- Job: shields strain-gauged bars under a centrifuge's hub from knocks and dirt. Each piece covers half the circle; two a machine, six a year.
- Datum: top face of the pedestal, on the spin axis.
- The bars stand from 0 to 46 mm and reach out to 206 mm radius.
- Above them is a fixed steel rim, 430 mm in diameter, from 46 to 96 mm. It has three M10 threads for each piece, at 64 mm height: one in the middle of the half, the others 85° to each side.
- The hub turns overhead from 125 mm up and stays in place when the gauges are serviced.
- The piece must not touch the pedestal, or it would disturb the measurement.
- No load but its own weight; indoor air.

With the hub overhead, the cover has to leave sideways, so each half is an open shell that never wraps past its half circle. I laser-cut 2 mm DC01 sheet with its holes and roll it to 215.1 mm inside radius, 0.1 mm over the rim. Rolling needs no tool of its own, which suits six a year.

The shell is 93 mm high. It ends flush with the rim's top and stops 3 mm above the pedestal, so no force passes around the gauged bars. Each half is 4 mm short of a half circle, which leaves a gap at each joint and lets the rolled ends vary. The three holes are 12 mm for M10 screws, to take up rolling error. The outer two lie about 17 mm from the ends and hold these against the rim.

The part in build123d (millimetres):

```python
"""Skirt. Its lower edge lies on z = 0, which is 3 above the pedestal's top face; PEDESTAL_TOP, SEAT_PLATE_Z and SKIRT_Z are heights above the floor."""

import math
from build123d import *

DOWN = (Align.CENTER, Align.CENTER, Align.MAX)
CUT = Mode.SUBTRACT
PEDESTAL_TOP = 1120
BAR_H = 46
SEAT_PLATE_D = 430
SEAT_PLATE_Z = PEDESTAL_TOP + BAR_H
SKIRT_R, SKIRT_T, SKIRT_Z, SKIRT_H, SKIRT_HOLE = SEAT_PLATE_D / 2 + 0.1, 2, PEDESTAL_TOP + 3, 93, 12
SKIRT_ANGLES = (95, 180, 265)
SKIRT_GAP = 4


def radially(angles, radius, z):
    return [Rot(0, 0, angle) * Pos(radius, 0, z) * Rot(0, 90, 0) for angle in angles]


def drill(places, d, depth, above=0):
    """Holes into a face; each place has its z pointing out of the metal."""
    with Locations(*[place * Pos(0, 0, above) for place in places]):
        Cylinder(d / 2, depth + above, align=DOWN, mode=CUT)


SKIRT_TAP_Z = 18


def rolled_shell(r, t, height, seam):
    """A rolled shell; the seam, a length round its middle, is open about +x."""
    gap = math.degrees(seam / (r + t / 2))
    with BuildPart() as part:
        with BuildSketch(Plane.XZ.rotated((0, 0, gap / 2))):
            with Locations((r, 0)):
                Rectangle(t, height, align=Align.MIN)
        revolve(revolution_arc=360 - gap)
    return part.part


SKIRT_SCREW_Z, SKIRT_OPEN = SEAT_PLATE_Z + SKIRT_TAP_Z - SKIRT_Z, math.pi * (SKIRT_R + SKIRT_T / 2) + SKIRT_GAP

with BuildPart() as part:
    add(rolled_shell(SKIRT_R, SKIRT_T, SKIRT_H, SKIRT_OPEN))
    drill(radially(SKIRT_ANGLES, SKIRT_R + SKIRT_T, SKIRT_SCREW_Z), SKIRT_HOLE, 2 * SKIRT_T)

result = part.part
```
